The cast cover over a robot's roll motor has to keep out dust and splashed water (IP54) where it meets a flat aluminium plate. I need the seal between them.

The cover's rim is 5 mm wide. Seen from behind, with the roll axis as datum, its outer edge follows two joined boxes: −88 to 88 across by −100 to 88 up, and −230 to −52 by −138 to −16. Outside corners have 22 mm radius. Five long standoffs inside the cover take its screws and stop the rim 2 mm short of the plate, so the seal carries no clamping force and no screw passes through it. The cover comes off for service, and the seal should survive that. Yearly need: 400.

The standoffs fix the gap at 2 mm, and five screws well inside the rim can't press hard or evenly on a long joint. Solid rubber would need more force than the cover gives between them. Closed-cell foam seals at low pressure and follows the cast rim. At 3 mm thick it is squeezed by a third.

It is a single closed loop, 318 × 226 mm overall, cut from sheet with a steel-rule die. One piece has no joints to leak at the corners. The outer edge follows the rim. The strip is 6 mm wide, 1 mm more than the rim, so the rim still lands on foam if the loop is laid slightly off. The two inward corners have a small 3 mm radius. No holes are needed.

Left loose, this limp loop has nothing to hold it when the cover is off, so it can drop away or slip out from under the rim as the cover goes back on. The foam therefore has a self-adhesive back over the full 6 mm width. The adhesive goes on the model's z = 0 face, the far one when seen from behind; on the other face, the lopsided loop would be a mirror image of the rim once stuck down. It is stuck to the plate only, so the cover lifts off without tearing it.

The model, in build123d:

```python
"""Rear gasket."""

from build123d import *

CLEARANCE = {3: 3.4, 4: 4.5, 5: 5.5, 6: 6.6, 8: 9, 10: 11, 12: 13.5, 16: 17.5, 20: 22}


def outline(*points):
    """A face through corners (x, y), or (x, y, radius) where they are rounded."""
    with BuildSketch() as sketch:
        Polygon(*[p[:2] for p in points], align=None)
        for x, y, *radius in points:
            if radius:
                fillet(sketch.vertices().sort_by_distance((x, y, 0))[0], radius[0])
    face = sketch.face()
    return face if face.normal_at().Z > 0 else -face


def flat_gasket(rim, window, t, holes=(), screw=0):
    with BuildPart() as gasket:
        with BuildSketch():
            add(outline(*rim))
            add(outline(*window), mode=Mode.SUBTRACT)
            if holes:
                with Locations(*holes):
                    Circle(CLEARANCE[screw] / 2, mode=Mode.SUBTRACT)
        extrude(amount=t)
    return gasket.part


REAR_WALL = 5
REAR_BOX, JUNCTION_BOX = (-88, 88, -100, 88), (-230, -52, -138, -16)  # across and up, seen from behind
REAR_GASKET_T = 3  # foam, with a self-adhesive back on the z = 0 face, toward the plate


def rear_plan(inset):
    """Corners of the cover's rim."""
    (u0, u1, v0, v1), (p0, p1, q0, q1) = [[side + way * inset for side, way in zip(box, (1, -1, 1, -1))] for box in (REAR_BOX, JUNCTION_BOX)]
    r = 22 - inset
    return [(u1, v1, r), (u0, v1, r), (u0, q1, 3), (p0, q1, r), (p0, q0, r), (p1, q0, r), (p1, v0, 3), (u1, v0, r)]


REAR_GASKET = rear_plan(0), rear_plan(REAR_WALL + 1)

result = flat_gasket(*REAR_GASKET, REAR_GASKET_T)
```
